Small tension springs return the levers and latches of a switching mechanism. Each needs a fixed anchor on one of the mechanism's two steel plates, and one pattern should serve every place.

- Plate: 4 mm thick, with a 5 mm hole for each anchor. The back must not stand proud.
- Springs: hooks of 0.7 or 0.8 mm wire, 6.4 mm inside at the smallest. They sit between 5.6 and 14.9 mm from the plate's face, depending on the place, and must not slip off the end.
- Pull: up to 20 N, across the anchor.
- One of the nine places has no spring: there a pawl's tail comes to rest against the part, 1 to 6 mm from the plate.
- It must stay tight for 10,000 operations with shocks.
- Nine in each product, 27,000 a year.

A headed pin with a stepped tail covers all nine places. Cold heading from C10C wire forms it with hardly any waste, which suits 27,000 a year; zinc protects it.

The shank is 6 mm thick, so the 6.4 mm hooks fit over it. It is 16.5 mm long, enough for the farthest spring at 14.9 mm, and a 9 mm head stops the hooks at the end.

The tail is 3.5 mm long and knurled to 5.08 mm for a press fit in the 5 mm hole. The step up to 6 mm lands on the plate and sets the depth. A 4 mm plate may be rolled 0.2 mm thin, and a tail of the full 4 mm would then stand 0.2 mm proud at the back. This one still ends 0.3 mm below it.

Even 20 N at 15 mm is only 300 N mm, or about 24 MPa in the 5 mm tail. At the place without a spring, the plain shank next to the plate is the pawl's rest.

The model, in FreeCAD:

```python
"""Peg."""

import FreeCAD as App
import Part
from FreeCAD import Vector

TIGHT = 0.04
PLATE_T = 4
PEG_D = 6
PEG_TAIL = 5
PEG_L = 16.5


def turned(start, *lands, chamfer=0.4):
    """A solid of lands (diameter, to) along z, with both ends chamfered."""
    cylinders = []
    begin = start
    for d, to in lands:
        cylinders.append(Part.makeCylinder(d / 2, to - begin, Vector(0, 0, begin)))
        begin = to
    end = begin
    solid = cylinders[0].multiFuse(cylinders[1:]).removeSplitter()
    rims = [e for e in solid.Edges
            if min(abs(e.CenterOfMass.z - start), abs(e.CenterOfMass.z - end)) < 1e-4]
    return solid.makeChamfer(chamfer, rims)


# The tail ends 0.5 short of the plate's back, so that it isn't proud of a thin plate
peg = turned(-PLATE_T + 0.5, (PEG_TAIL + 2 * TIGHT, 0), (PEG_D, PEG_L), (PEG_D + 3, PEG_L + 1.5), chamfer=0.3)

result = peg
Part.show(result)
```
